Eight cameras look out all round from a sealed head on a boat. They need a common base that keeps their directions true and lets air pass, as cameras and hub give off 24 W.

From the head's axis, y forward: four M5 standoffs, 65 mm above the head's floor, stand at (±120, ±50), and longer ones continue upward from the same places. At this height the shell's inside radius is about 207 mm, but the eight window bezels fixed in it reach in to 200 mm, and the shelf must pass when the shell is lifted off with them.

What stands on top, all with M4 screws from above:
- eight camera holders at 45 degree steps, the first toward +x, each with two screws 168 mm out along its own centreline and 25 mm to either side
- the video hub, screws at (±80, 0)
- a 60 mm fan with a 56 mm throat, centred at (0, 88), screws at (25, 113) and (-25, 63)

Two cables, 8 and 4 mm thick, rise to the hub from a gland in the middle of the head's floor.

Load is about 1.5 kg at 5 g. The air inside is dry.

The cameras hold their angles to each other only if one piece locates them all. A single flat disc does that, with all sixteen holder holes cut in one laser run.

It is 370 mm across. The holders' screws then have metal around them, and 22 mm remains to the shell and 15 mm to its bezels, enough to lift it off without touching. I use 3 mm aluminium 5052-H32, which is stiff enough for 1.5 kg on four standoffs and holds clinch nuts. Twenty M4 nuts sit in 5.4 mm holes, because nobody can reach below the shelf once it is in place.

For the air, a 56 mm hole matches the fan's throat, and an equal one lies opposite at y = -88, where the hub's two cables come up too. Four more holes of 30 mm, at (±70, ±105), help the return flow. So the air circles through the rooms above and below the shelf and gives its heat to shell and floor.

Four 5.5 mm holes pass the studs of the upper standoffs. The disc is anodised, with the clinch holes masked.

The part in build123d (millimetres):

```python
"""Camera shelf."""

from build123d import *

SHEET = 3
PORTS = 8
SHELF_R = 185
PILLARS = [(x, y) for x in (-120, 120) for y in (-50, 50)]
HOLDER_R, HOLDER_SCREW = 168, 25
HUB_SCREWS, FAN_Y = (-80, 80), 88
CLINCH_HOLE = {4: 5.4, 5: 6.4}


def plate(face, t, holes):
    """A flat piece with holes (x, y, diameter)."""
    with BuildPart(mode=Mode.PRIVATE) as flat:
        with BuildSketch():
            add(face)
            for x, y, d in holes:
                with Locations((x, y)):
                    Circle(d / 2, mode=Mode.SUBTRACT)
        extrude(amount=t)
    return flat.part


def disc(d):
    return Face(Wire.make_circle(d / 2))


PORT_TURNS = [Rot(0, 0, k * 360 / PORTS) for k in range(PORTS)]


def holder_screws():
    return [(turn * Pos(HOLDER_R, s * HOLDER_SCREW)).position for turn in PORT_TURNS for s in (-1, 1)]


def fan_screws():
    return [(s * 25, FAN_Y + s * 25) for s in (-1, 1)]


vents = [(0, FAN_Y, 56), (0, -FAN_Y, 56), *[(s * 70, t * 105, 30) for s in (-1, 1) for t in (-1, 1)]]
clinches = [*[(p.X, p.Y) for p in holder_screws()], *fan_screws(), *[(x, 0) for x in HUB_SCREWS]]

result = plate(disc(2 * SHELF_R), SHEET, [*vents, *[(x, y, 5.5) for x, y in PILLARS], *[(x, y, CLINCH_HOLE[4]) for x, y in clinches]])
```
